Design the plug that closes the exhaust valve of an oil-free vacuum pump and guides the valve's moving plate. All heights are above the valve seat.
- The plug screws into an M18 x 1.5 thread from a flat face at 22 mm. An O-ring lies in a recess in that face, 24.2 mm across, and must be covered all round.
- Below the thread is the valve chamber, 16.5 mm in bore. An 8 mm cross bore leaves it sideways between 0.5 and 8.5 mm; keep the gas's way to it open.
- The plate's hub is 3.5 mm high when shut. Stop it after 3 mm of lift.
- The plate's stem, 4 mm thick, reaches 10 mm when shut. Guide it over the whole lift.
- Hold the far end of a spring, 7 mm inside and 8 outside, at 13 mm.
- A fan begins at 34 mm.
- Wet exhaust air passes. The valve is opened from outside with a hand tool.
- Yearly need: 3,000.

One turned piece closes the chamber, holds the spring, guides the stem and stops the lift, so all its heights hang on the face under its head.

From that face the threaded body is 9 long and ends at 22 - 9 = 13, where the spring rests. A 6.8 nose goes on to 6.5 above the seat, which leaves the plate's 3.5 high hub its 3 mm of lift. The nose fits inside the spring and centres it. It is slim, so gas can flow round it to the cross bore. Its hole is 4.2 wide and 8 deep; at full lift the stem fills 6.5 of that.

The part is turned from 27 mm hexagon bar, so the spanner faces come with the stock. At the flats the head covers the O-ring's recess by 1.4. It is 5 high and stays 7 short of the fan. A relief under the head lets the thread run out. Stainless 303 turns easily and stands the wet exhaust.

CAD program (build123d, mm):

```python
"""Valve guide. z = 0 is the face under the head, 22 above the valve seat; z runs toward the fan.

SEAT_Z and GUIDE_Z count from a face deeper in the pump; only their difference, 22, is used.
"""

from math import radians, tan
from build123d import *

SEAT_Z = 41
CHAMBER_H = 13
LIFT = 3
GUIDE_Z = 63
GUIDE_D = 18
GUIDE_AF = 27
GUIDE_HEAD = 5
POPPET_T = 2.5
POPPET_STEM = 4
POPPET_HUB = 1
SPRING_SEAT = 6.8


def slope(angle):
    return tan(radians(angle))


def outline(points):
    """A face from corners (x, y) or (x, y, radius)."""
    face = Face(Wire.make_polygon([p[:2] for p in points]))
    for x, y, r in (p for p in points if len(p) > 2):
        face = face.fillet_2d(r, [face.vertices().sort_by_distance((x, y, 0))[0]])
    return face if face.normal_at().Z > 0 else -face


def spin(points, plane=Plane.XZ, mode=Mode.ADD):
    """Revolves a profile of (radius, length) about the plane's upright axis."""
    revolve(plane * outline(points), Axis(plane.origin, plane.y_dir), mode=mode)


def holes(places, along, d, depth, point=False):
    profile = [(0, 0), (d / 2, 0), (d / 2, depth), (0, depth + point * d / 2 * slope(20))]
    tool = Solid.revolve(Plane.XZ * outline(profile), 360, Axis.Z)
    add([Plane(p, z_dir=along) * tool for p in places], mode=Mode.SUBTRACT)


UP = (0, 0, 1)
GUIDE_L = GUIDE_Z - SEAT_Z - CHAMBER_H
NOSE_L, NOSE_BORE, NOSE_DEEP = GUIDE_Z - SEAT_Z - POPPET_T - POPPET_HUB - LIFT, POPPET_STEM + 0.2, 8
GUIDE = [(SPRING_SEAT / 2, -NOSE_L), (SPRING_SEAT / 2, -GUIDE_L), (GUIDE_D / 2 - 1.2, -GUIDE_L), (GUIDE_D / 2, 1.2 - GUIDE_L), (GUIDE_D / 2, -3), (GUIDE_D / 2 - 1.1, -3), (GUIDE_D / 2 - 1.1, 0)]

with BuildPart() as part:
    spin([(0, -NOSE_L), *GUIDE, (0, 0)])
    holes([(0, 0, -NOSE_L)], UP, NOSE_BORE, NOSE_DEEP, point=True)
    with BuildSketch():
        RegularPolygon(GUIDE_AF / 2, 6, major_radius=False)
    extrude(amount=GUIDE_HEAD)

result = part.part
```
